The upper cabin of our delivery robot stands on four supports above its base, leaving a gap through which a scanner looks out. Design the support.

Take the base deck's top face as zero. The deck is 4 mm thick and has a 6.6 mm hole on the support's axis, open from below. The cabin floor's underside must sit at 44 mm. That floor is also 4 mm thick, with a 10.4 mm hole on the same axis; it is set down from above, and its four holes must find their places without measuring. A 17 mm washer and an M6 screw go on top of it.

A cover wall stands 13 mm from the axis. With a full load and somebody pushing the robot's top, one support carries about 250 N up or down. We need 8,000 a year, for dry indoor use.

At 8,000 a year this wants to come off a bar lathe in one go, so I choose free-cutting steel, zinc plated.

The body is 20 mm thick and 44 long, which leaves 3 mm to the cover wall. On top stands a 10 mm spigot that drops into the floor's 10.4 hole and places the cabin. It is only 3 mm high. The floor is 4 mm thick, so the washer presses on the floor and not on the spigot. The shoulder round the spigot bears on about 200 mm² of the floor, and 250 N on it is about 1.3 MPa.

Each end has an M6 thread 14 mm deep, with the drill going to 18. In a total length of 47 the two holes don't meet. The edges have 0.5 mm chamfers, the spigot's so that it finds its hole.

The part in CadQuery (millimetres):

```python
"""Cabin spacer."""

import math
import cadquery as cq

PLATE = 4
DECK_Z = 196
SPACER_D = 20
SPIGOT_D = 10
SPIGOT_H = 3
THREAD_DEPTH, DRILL_DEPTH, LEAD_IN = 14, 18, 0.5  # depths of the blind tapped holes; chamfer on the outer edges
DECK_TOP = DECK_Z + PLATE
FLOOR_Z = 244
SPACER_L = FLOOR_Z - DECK_TOP


def tan(degrees):
    return math.tan(math.radians(degrees))


def turned(points):
    """A profile in radius and z, revolved about z."""
    return cq.Workplane("XZ").polyline(points).close().revolve(360, (0, 0, 0), (0, 1, 0))


def tapped_ends(body, length, d, core):
    tip = DRILL_DEPTH + core / 2 / tan(59)
    hole = turned([(0, 0), (d / 2, 0), (d / 2, THREAD_DEPTH), (core / 2, THREAD_DEPTH), (core / 2, DRILL_DEPTH), (0, tip)])
    return body.cut(hole).cut(hole.mirror("XY").translate((0, 0, length)))


def make_cabin_spacer():  # its spigot locates the cabin floor
    r, small, c, top = SPACER_D / 2, SPIGOT_D / 2, LEAD_IN, SPACER_L + SPIGOT_H
    spacer = turned([(0, 0), (r - c, 0), (r, c), (r, SPACER_L - c), (r - c, SPACER_L), (small, SPACER_L), (small, top - c), (small - c, top), (0, top)])
    return tapped_ends(spacer, top, 6, 5)


result = make_cabin_spacer()
```
